The moving contact, latch and position flag of a breaker pole ride on one rocking piece, which turns about 18° anticlockwise on a 2 mm pin to close; from that pin x runs forward, y up and z from the mid-plane, and it has z = −4 to 2 on the pin. Knurled 2 mm studs with 2.6 mm collars hold a 1.5 mm contact arm on the mid-plane at (−9.5, 1.5), loaded with 21.5 N and needing a stop for its tail at (0, −2.2) when open, a 1.2 mm latch from z = 3.8 at (7, −7.2), loaded with up to 25 N and needing a stop near (6.5, −0.7), and a green flag at (10.5, −3.5) that covers −32° to −15° at 14.3 mm radius. A case rib 2.8 mm above the arm's stud stops the opening blow, a window from y = −7.1 to −4.5 and z = −3.7 to 1 in a wall at x = 14.6 must show red when closed, and the line needs 300,000 a year.

Contact and indicator must move as one, so a single moulding holds both. I chose PBT-GF30 V0: it insulates, and it swells little in damp air, which keeps the stud positions true. It is moulded in red.

A 3 mm plate joins the three stud holes to a hub 5.8 mm long, which steadies it on the pin. The hub's 4.4 mm outside diameter also stops the arm's tail. The holes are 1.98 mm, tight on the knurls. Round the arm's stud the plate widens to 5.6 mm diameter, and this edge meets the case rib.

The latch lies farther toward the cover, so its stud stands on a 4.4 mm post. At the root, 25 N x 5.3 mm = 133 N·mm on 8 mm³ gives about 17 MPa. A 2.2 mm post beside it stops the latch.

The rim has 14.3 mm radius, 0.3 mm inside the wall. Its red part runs from −54° to −32.3°. Turned 18°, it covers −36° to −14°, and the window needs only −30° to −18°.

The part in build123d (millimetres):

```python
"""Carrier. Red: its rim stands behind the window when the contacts are closed."""

from math import atan2, degrees
from build123d import *

DRAFT = 0.6
PLAY = 0.1
PIN_D = 2
BORE_D = 2.1
HUB_R = 2.2
ARM_PIN = Vector(-9.5, 1.5)
LATCH_PIN = Vector(7, -7.2)
CARRIER_Z = (-3.9, -0.9)
CARRIER_HUB = 1.9
LATCH_Z = 3.8
LATCH_T = 1.2
LATCH_STOP, LATCH_STOP_R = LATCH_PIN + (-0.52, 6.5), 1.1
FLAG_R, FLAG_T, FLAG_TOP, FLAG_ARC, FLAG_PIN = 14.3, 1.1, 1.8, (-32, -15), Vector(10.5, -3.5)
COLLAR_D, COLLAR_L = 2.6, 1.7  # the stud is pressed home on its collar, which leaves arm and latch 0.2 of end play
STUD_HOLE = COLLAR_D + PLAY
LATCH_SEAT = LATCH_Z + LATCH_T + PLAY
CUT = Mode.SUBTRACT


def polar(radius, angle):
    return Vector(radius, 0).rotate(Axis.Z, angle)


def bearing(way):
    return degrees(atan2(way.Y, way.X))


def level(z):
    return Plane.XY.offset(z)


def outline(corners, mode=Mode.ADD):
    """Sketches a polygon; a third number rounds that corner."""
    face = Face(Wire.make_polygon([corner[:2] for corner in map(tuple, corners)]))
    for x, y, *radius in corners:
        if any(radius):
            face = face.fillet_2d(radius[0], [face.vertices().sort_by_distance((x, y))[0]])
    add(face if face.normal_at().Z > 0 else -face, mode=mode)


def discs(centres, radius, mode=Mode.ADD):
    add([Face(Wire.make_circle(radius, Plane(origin=Vector(centre)))) for centre in centres], mode=mode)


def spoke(a, b, width):
    """Sketches a round-ended bar from a to b."""
    a, b = Vector(a), Vector(b)
    across = polar(width / 2, bearing(b - a) + 90)
    outline([a + across, a - across, b - across, b + across])
    discs([a, b], width / 2)


def sector(inner, outer, start, end):
    """Sketches a part of a ring about the origin."""
    arcs = [Edge.make_three_point_arc(*(polar(r, a) for a in (start, (start + end) / 2, end))) for r in (inner, outer)]
    face = Face(Wire([*arcs, *(Edge.make_line(polar(inner, a), polar(outer, a)) for a in (start, end))]))
    add(face if face.normal_at().Z > 0 else -face)


def drafted(amount, mode=Mode.ADD, sketch=None):
    """Extrudes the last sketch along Z, its sides leaning in by the draft."""
    prisms = extrude(sketch, amount, dir=(0, 0, 1), mode=Mode.PRIVATE).solids()
    box = prisms[0].bounding_box()
    root = Plane(box.min) if amount > 0 else Plane(box.max, z_dir=(0, 0, -1))
    add([prism.draft(prism.faces().filter_by(Axis.Z, reverse=True), root, DRAFT) for prism in prisms], mode=mode)


def posts(centres, radius, z0, z1, mode=Mode.ADD, taper=False):
    """Round posts or holes from z0 to z1."""
    with BuildSketch(level(z0)) as feet:
        discs(centres, radius)
    if taper:
        drafted(z1 - z0, mode, feet.sketch)
    else:
        extrude(feet.sketch, z1 - z0, mode=mode)


low, high = CARRIER_Z
with BuildPart() as carrier:
    with BuildSketch(level(low)):
        spoke((0, 0), ARM_PIN, 2 * HUB_R)
        discs([ARM_PIN], 2.8)
        spoke((0, 0), LATCH_PIN, 2 * HUB_R)
        spoke((0, 0), FLAG_PIN, 2 * HUB_R)
        discs([LATCH_STOP], LATCH_STOP_R + 0.3)
        sector(1, FLAG_R - FLAG_T, -54, FLAG_ARC[1])
    extrude(amount=high - low)
    with BuildSketch(level(high)) as rim:
        sector(FLAG_R - FLAG_T, FLAG_R, -54, FLAG_ARC[0] - 0.3)
    extrude(amount=FLAG_TOP - high)
    extrude(rim.sketch, low - high)
    posts([(0, 0)], HUB_R, high, CARRIER_HUB, taper=True)
    posts([LATCH_PIN], HUB_R, high, LATCH_Z - PLAY, taper=True)
    posts([LATCH_PIN], STUD_HOLE / 2, LATCH_SEAT - COLLAR_L, LATCH_Z, CUT)
    posts([LATCH_STOP], LATCH_STOP_R, high, LATCH_Z + LATCH_T, taper=True)
    Hole(BORE_D / 2)
    with Locations(ARM_PIN, LATCH_PIN, FLAG_PIN):  # tight on the knurled studs
        Hole(PIN_D / 2 - 0.01)

result = carrier.part
```
